Design the bracket that links the right lens of rimless eyeglasses to its folding temple. Datum: the hinge's vertical axis, at mid-height.

- Lens mount: centred 9.1 mm ahead and 9.4 mm inboard. The lens front has a 125 mm radius and faces 20 degrees outboard there. Two titanium pins of 0.95 mm, 3.0 mm apart along the lens, sit 0.8 mm deep in the bracket.
- The lens is 2.2 mm thick and ends 4.4 mm outboard of the mount's centre.
- Hinge: an M1.4 screw, 3.5 mm long under a 2.0 x 0.5 mm head, carries a flat eye 0.95 mm thick and 3.6 mm across.
- A spring presses the temple's 4 x 4 mm front plate forward with 13.4 N. At rest the plate stands 2.0 mm behind the axis, square to a line 9 degrees outboard of straight back. It can retreat 0.45 mm.
- The temple springs back from 15 degrees outward, folds about 90 degrees inward, and stays in both places.
- Load: 1.2 N outward, 137 mm behind the axis.
- Sweat; black; 30,000 a year.

The spring is already there, so the bracket's rear can be the cam that it works on. The knuckle is 4 mm square, with its flat 2.0 mm behind the axis. Its outer corner is square: the temple rocks on it and is brought back by 13.4 x 2.0 = 27 N mm. At 15 degrees the plate has retreated just 0.45 mm. The inner corner has a 1.2 mm radius, so the temple snaps over it with about 11 N mm and stays open or shut.

A 1.0 mm slot takes the eye. The upper leaf has a 1.45 mm hole and a recess for the head; the lower one is tapped over 1.5 mm, five turns.

From there an elbow 2.0 mm thick and about 3.2 mm high leads round the lens's edge to a foot milled to the 125 mm radius. The load stresses the foot to an estimated 205 MPa. Titanium grade 2 yields from 275 MPa and welds to the pins. The part is die forged, machined and lacquered, with the hinge kept bare.

CAD program (FreeCAD, mm):

```python
"""Right end piece."""

import FreeCAD as App
import Part
from FreeCAD import Vector
from math import cos, dist, pi, radians, sin, sqrt

LENS_R, LENS_T = 125, 2.2  # without power
APEX_Y = 13
NASAL_Z, OUTER_Y = 1.4, 56.6  # 2.2 of lens is left between the holes and its edge
TUBE_PITCH = 3
PRONG_D = 0.95
PRONG_ROOT = 0.8
END_SEAT = 12.2
SEAT_R = 1.5
PIVOT = Vector(-17, 66, 0)
SPLAY = 9
HINGE_W, HINGE_H, CAM_R, SLOT_H = 4, 4, 1.2, 1
SCREW_D = 1.4
HEAD_H = 0.5
CLEAR_D = 1.45
RECESS_D = 2.3
FACE = -HINGE_W / 2
WEB = 2
CAM_ROW = (FACE * cos(radians(SPLAY)), -FACE * sin(radians(SPLAY)), 0, -SPLAY, HINGE_W, HINGE_H, 5)
END_ROWS = [  # about the pivot, from the joint round the elbow to the foot
    CAM_ROW, (0.6, -0.05, 0, -9, 3.8, HINGE_H, 5), (2.9, -0.1, 0.15, -12, 2.5, 3.6, 4), (4.6, -0.6, 0.3, -30, WEB, 3.3, 3.5),
    (6.25, -2.05, 0.3, -52, WEB, 3.2, 3.5), (7.8, -4.35, 0.2, -63, WEB, 3.1, 3.5), (8.9, -6.95, 0.1, -69, WEB, 2.9, 3.5),
    (9.9, -9.6, 0, -70, WEB, 2.6, 3.5), (10.5, -11.4, 0, -70, WEB, 2.3, 3), (10.75, -12.4, 0, -70, 1.7, 1.9, 3), (10.8, -13, 0, -70, 1, 1.2, 2.5)]
SIDES = (1, -1)
Z_AXIS = Vector(0, 0, 1)


def on_lens(y, z):
    """The placement on a lens front at y, z. Its z axis points out of the lens; a mount's axis is level."""
    centre = Vector(-LENS_R, APEX_Y, NASAL_Z)
    dy, dz = y - centre.y, z - centre.z
    out = Vector(sqrt(LENS_R**2 - dy**2 - dz**2), dy, dz)
    turn = App.Rotation(Vector(-dy, out.x, 0), Z_AXIS, Vector(out.x, dy, 0), "ZXY")
    return App.Placement(centre + out, turn)


def end_foot():
    """The outer mount, in the end piece's own frame."""
    return App.Placement(PIVOT, App.Rotation()).inverse() * on_lens(OUTER_Y, 0)


def even(rows, count):
    """Rows at even steps, on curves that pass through the given ones and never overshoot them."""
    pairs = list(zip(rows, rows[1:]))
    steps = [dist((*a[:3], a[4] / 2, a[5] / 2), (*b[:3], b[4] / 2, b[5] / 2)) for a, b in pairs]
    rates = [[(v - u) / h for u, v in zip(a, b)] for (a, b), h in zip(pairs, steps)]
    slopes = [rates[0], *([2 * p * q / (p + q) if p * q > 0 else 0 for p, q in zip(a, b)] for a, b in zip(rates, rates[1:])), rates[-1]]
    for i in range(count + 1):
        s, k = i * sum(steps) / count, 0
        while k < len(steps) - 1 and s > steps[k]:
            s, k = s - steps[k], k + 1
        t, h = s / steps[k], steps[k]
        yield [a + (b - a) * t * t * (3 - 2 * t) + h * t * (1 - t) * (p * (1 - t) - q * t)
               for a, b, p, q in zip(rows[k], rows[k + 1], slopes[k], slopes[k + 1])]


def bar(rows, count=40):
    """A smooth bar through rows. Its crowned sides give draft above and below the widest line."""
    rays = [(sin(k * pi / 12), cos(k * pi / 12)) for k in range(24)]
    sections = []
    for x, y, z, heading, width, height, full in even(rows, count):
        c, s = cos(radians(heading)), sin(radians(heading))
        reach = [(abs(u) ** full + abs(v) ** full) ** (-1 / full) / 2 for u, v in rays]
        points = [Vector(x - s * u * r * width, y + c * u * r * width, z + v * r * height)
                  for (u, v), r in zip(rays, reach)]
        curve = Part.BSplineCurve()
        curve.interpolate(Points=points, PeriodicFlag=True, Parameters=[float(k) for k in range(25)])
        sections.append(Part.Wire(curve.toShape()))
    return Part.makeLoft(sections, True, False, False, 8)


def seat(length):
    """The room that the lens takes under a foot, and the holes for the foot's prongs."""
    edge_z = sqrt(LENS_R**2 - (length / 2) ** 2) - LENS_R
    y = -HINGE_H / 2
    a, b = Vector(-length / 2, y, -2 * LENS_T), Vector(-length / 2, y, edge_z)
    c, d = Vector(length / 2, y, edge_z), Vector(length / 2, y, -2 * LENS_T)
    outline = Part.Wire([
        Part.LineSegment(a, b).toShape(),
        Part.Arc(b, Vector(0, y, 0), c).toShape(),
        Part.LineSegment(c, d).toShape(),
        Part.LineSegment(d, a).toShape(),
    ])
    room = Part.Face(outline).extrude(Vector(0, HINGE_H, 0))
    ends = [e for e in room.Edges if abs(e.CenterOfMass.z - edge_z) < 1e-6]
    room = room.makeFillet(SEAT_R, ends)

    for k in SIDES:
        x = k * TUBE_PITCH / 2
        prong = Part.makeCylinder(PRONG_D / 2, 2 * PRONG_ROOT, Vector(x, 0, -PRONG_ROOT))
        tip = Part.makeCone(PRONG_D / 2, 0, 0.3 * PRONG_D, Vector(x, 0, PRONG_ROOT))
        room = room.fuse(prong.fuse(tip))
    return room


def make_left_end_piece():
    """The temple rocks outward on the knuckle's square corner, and snaps over the round one to fold."""
    room = seat(END_SEAT)
    room.Placement = end_foot()

    cam = FACE + CAM_R  # centre of the round corner
    mid = cam - CAM_R / sqrt(2)
    start, end = Vector(FACE, cam, -HINGE_H), Vector(cam, FACE, -HINGE_H)
    outline = Part.Wire([
        Part.Arc(start, Vector(mid, mid, -HINGE_H), end).toShape(),
        *Part.makePolygon([
            end,
            Vector(cam, cam - HINGE_W, -HINGE_H),
            Vector(cam - HINGE_W, cam - HINGE_W, -HINGE_H),
            Vector(cam - HINGE_W, cam, -HINGE_H),
            start,
        ]).Edges,
    ])
    corner = Part.Face(outline).extrude(Vector(0, 0, 2 * HINGE_H)).rotated(Vector(), Z_AXIS, -SPLAY)
    slot = Part.makeBox(
        2 * HINGE_W, 2 * HINGE_W, SLOT_H, Vector(-FACE - 2 * HINGE_W, -HINGE_W, -SLOT_H / 2)
    ).rotated(Vector(), Z_AXIS, -SPLAY)

    recess = Part.makeCylinder(RECESS_D / 2, HINGE_H, Vector(0, 0, HINGE_H / 2 - HEAD_H))
    clearance = Part.makeCylinder(CLEAR_D / 2, HINGE_H / 2)
    screw = Part.makeCylinder(SCREW_D / 2, 2 * HINGE_H, Vector(0, 0, -HINGE_H))

    return bar(END_ROWS).cut(room).cut(corner).cut(slot).cut(recess).cut(clearance).cut(screw)


result = make_left_end_piece().mirror(Vector(), Vector(0, 1, 0))
Part.show(result)
```
